A pane of up to 575 kg hangs on a spindle that turns slowly through half a turn. We need the housing for its bearings, 150 a year.

Its rear face is the datum; it is welded there to a 12 mm carriage plate, with gussets on both sides. The spindle runs in two tapered roller bearings, 45 × 75 × 20 mm, with their large ends outward. A nut holds the rear one level with the datum. The spindle's shoulder holds the front one with its back face at 159 mm. Ahead of it a shaft seal, 75 mm outside and 7 mm wide, keeps out rain and glass dust. The spindle's flange, 90 mm across, begins at 169 mm.

The pane's weight, 5.64 kN, acts at 313 mm, square to the spindle.

The two bearing seats must share one axis after the gussets have been welded on. So the hub is turned from S355 tube and its seats are bored to size after welding.

It is 167 mm long and ends 2 mm behind the spindle's flange. The rear seat is 20 mm deep. The front bore is 28 mm deep: 20 for the bearing and 8 for the seal, all at one diameter. Between them the bore is 65 mm, which leaves a 5 mm shoulder behind each outer ring. The seats are bored 0.045 mm under the rings, for a press fit.

At 90 mm outside, the wall is 7.5 mm at the seats. The pane bends the root with 5.64 kN × 0.313 m = 1.77 kNm. The thin rear seat has a section modulus of 37 cm³, so it sees 48 MPa before the gussets help. Chamfers of 0.8 mm lead the rings in.

CAD program (CadQuery, mm):

```python
"""Hub."""

import cadquery as cq

CUP_GRIP = 0.045  # off the seat of a bearing cup
CHAMFER = 0.8
HUB_D = 90
HUB_LONG = 167
HUB_BEARING, HUB_SEAL = (45, 75, 20), 8  # ISO 355 32009


def bore(d, z0, z1):
    return cq.Workplane("XY", origin=(0, 0, z0)).circle(d / 2).extrude(z1 - z0)


seat, deep = HUB_BEARING[1] - CUP_GRIP, HUB_BEARING[2]
result = (
    cq.Workplane("XY")
    .circle(HUB_D / 2)
    .circle((HUB_BEARING[1] - 10) / 2)
    .extrude(HUB_LONG)
    .cut(bore(seat, 0, deep))
    .cut(bore(seat, HUB_LONG - deep - HUB_SEAL, HUB_LONG))
    .faces("<Z or >Z")
    .edges()
    .chamfer(CHAMFER)
)
```
